Please design the main cloth of a thigh cuff for a child's right leg. It passes on the push of a hip drive.

Datum: the cuff's middle, 115 mm below the hip. The thigh there is about 77 mm wide and 84 mm deep. A plastic strip, 22 mm wide, comes down the outer side from the hip, with its inner face 45.5 mm from the thigh's middle. It is bare until 25 mm above the datum, where it enters a pocket that will be sewn on your part and reaches 49 mm below the datum. The bare length must be free to bend toward the leg by 10°.

A stretching panel takes over at the rear inner corner, 15 mm into its curve, and a flap from that panel closes over the front. The push is 39 N at most. The cuff is worn against the skin or thin clothing. Five a year.

The push arrives at the outer side and must reach the back of the thigh, so firm cloth covers front, side and back, and the inner side is left to the stretching panel. It is one piece of 2 mm fabric, cut flat: 182 mm round the leg and 104 mm high. At 39 N the pressure on the thigh stays low.

A straight top edge would stand 52 mm above the datum, right behind the bare strip, and the strip would press it into the leg whenever the thigh moved sideways. So the edge is cut down by 18 mm there. The cut is 34 mm wide at its floor, 6 mm more than the strip on each side, and opens to 54 mm at the top. Its corners are rounded to 6 mm against tearing. It still leaves 9 mm of cloth above the pocket.

The right cuff's pattern is drawn with its top edge down.

The part in CadQuery (millimetres):

```python
"""Cuff right."""

import math
import cadquery as cq

SHAFT_Z = 17
KEY_T = 7
STEP_T = 13
STRIP_T = 2
BELT_T = 3
BELT_HALF = 77
STIFFENER_T = 3
STIFFENER_COVER_T = 1
HOOK_T = 1
DRIVE_X = BELT_HALF + BELT_T / 2 + STIFFENER_T + STIFFENER_COVER_T + KEY_T
THIGH_X = 46
CUFF_T = 2
CUFF_H = 104
CUFF_HALF = 43
CUFF_SIDE_R = 25
CUFF_INNER_R = 32
CUFF_SIDE = DRIVE_X + SHAFT_Z - STEP_T - STRIP_T - THIGH_X - CUFF_T / 2  # from the thigh's middle to the cloth under the strip
CUFF_INNER = 39
SCOOP_W, SCOOP_DEEP, SCOOP_FLARE, SCOOP_R = 34, 18, 10, 6  # the cuff's top edge is cut down behind the strip

CUFF_FLAT = CUFF_SIDE + CUFF_INNER - CUFF_SIDE_R - CUFF_INNER_R
FLAT_X = CUFF_INNER_R - CUFF_INNER  # where the flats meet the inner curve
SIDE_X = CUFF_SIDE - CUFF_SIDE_R  # the axis of the side curves
END_TURN = 0.3 * 90  # the cuff ends part way round the inner curve

top = CUFF_H / 2
upper = CUFF_HALF - CUFF_SIDE_R  # the side's straight runs from -lower to upper
lower = upper - HOOK_T

# the scoop's rounded corners, as (distance from its middle, z)
lean = math.atan2(SCOOP_FLARE, SCOOP_DEEP)
setback = SCOOP_R * math.tan((math.pi / 2 - lean) / 2)
floor_z = SCOOP_DEEP - top
floor_corner = (SCOOP_W / 2 - setback, floor_z - SCOOP_R)
rim_corner = (SCOOP_W / 2 + SCOOP_FLARE + setback, SCOOP_R - top)


def polar(center, radius, angle):
    return (center[0] + radius * math.cos(angle), center[1] + radius * math.sin(angle))


def joint_angle(straight):
    """Where the scoop's floor corner passes from the straight on to the curve."""
    return math.acos((straight - floor_corner[0]) / SCOOP_R)


def fanned(straight, reach):
    """The outline of a side curve, carried along the curve's rays on to the plane x + y = reach."""

    def spot(point):
        turn = (point[0] - straight) / CUFF_SIDE_R
        c, s = math.cos(turn), math.sin(turn)
        return cq.Vector(reach * c / (c + s), reach * s / (c + s), point[1])

    def arc(center, a, b):
        return [polar(center, SCOOP_R, a + (b - a) * k / 8) for k in range(9)]

    floor = arc(floor_corner, joint_angle(straight), lean)
    rim = arc(rim_corner, lean + math.pi, 1.5 * math.pi)
    (x0, z0), (x1, z1) = floor[-1], rim[0]
    slope = [(x0 + (x1 - x0) * k / 8, z0 + (z1 - z0) * k / 8) for k in range(9)]

    end = straight + CUFF_SIDE_R * math.pi / 2
    corners = [rim[-1], (end, -top), (end, top), (straight, top), floor[0]]
    edges = [
        cq.Edge.makeSpline([spot(p) for p in points], parameters=[float(k) for k in range(9)])
        for points in (floor, slope, rim)
    ]
    edges += [cq.Edge.makeLine(spot(a), spot(b)) for a, b in zip(corners, corners[1:])]
    return cq.Wire.assembleEdges(edges)


def side_curve(straight):
    """A quarter turn of the cuff with its share of the scoop."""
    fan = cq.Solid.makeLoft([fanned(straight, 20), fanned(straight, 40)], True)
    return (
        cq.Workplane("XY")
        .circle(CUFF_SIDE_R + CUFF_T / 2)
        .circle(CUFF_SIDE_R - CUFF_T / 2)
        .extrude(top + 1, both=True)
        .rotate((0, 0, 0), (0, 0, 1), 225)
        .intersect(cq.Workplane(obj=fan))
        .translate((SIDE_X, straight, 0))
    )


# the straight side, with the scoop's floor
upper_joint, lower_joint = joint_angle(upper), joint_angle(lower)
upper_end = polar(floor_corner, SCOOP_R, upper_joint)
upper_mid = polar(floor_corner, SCOOP_R, (upper_joint + math.pi / 2) / 2)
lower_end = polar(floor_corner, SCOOP_R, lower_joint)
lower_mid = polar(floor_corner, SCOOP_R, (lower_joint + math.pi / 2) / 2)
side = (
    cq.Workplane("YZ", origin=(CUFF_SIDE - CUFF_T / 2, 0, 0))
    .moveTo(-lower, top)
    .lineTo(upper, top)
    .lineTo(*upper_end)
    .threePointArc(upper_mid, (floor_corner[0], floor_z))
    .lineTo(-floor_corner[0], floor_z)
    .threePointArc((-lower_mid[0], lower_mid[1]), (-lower_end[0], lower_end[1]))
    .close()
    .extrude(CUFF_T)
)

# the flat under the hook
hook_flat = (
    cq.Workplane("XY")
    .box(CUFF_FLAT, CUFF_T, CUFF_H, centered=(False, True, True))
    .translate((FLAT_X, HOOK_T - CUFF_HALF, 0))
)

# the other flat and the start of the inner curve
inner_center = (FLAT_X, CUFF_HALF - CUFF_INNER_R)
outer_r, inner_r = CUFF_INNER_R + CUFF_T / 2, CUFF_INNER_R - CUFF_T / 2
half_turn, full_turn = math.radians(90 + END_TURN / 2), math.radians(90 + END_TURN)
inner_flat = (
    cq.Workplane("XY", origin=(0, 0, -top))
    .moveTo(SIDE_X, CUFF_HALF + CUFF_T / 2)
    .lineTo(FLAT_X, CUFF_HALF + CUFF_T / 2)
    .threePointArc(polar(inner_center, outer_r, half_turn), polar(inner_center, outer_r, full_turn))
    .lineTo(*polar(inner_center, inner_r, full_turn))
    .threePointArc(polar(inner_center, inner_r, half_turn), (FLAT_X, CUFF_HALF - CUFF_T / 2))
    .lineTo(SIDE_X, CUFF_HALF - CUFF_T / 2)
    .close()
    .extrude(CUFF_H)
)

cuff = (
    side
    .union(side_curve(upper))
    .union(side_curve(lower).mirror("XZ"))
    .union(hook_flat)
    .union(inner_flat)
)

result = cuff
```
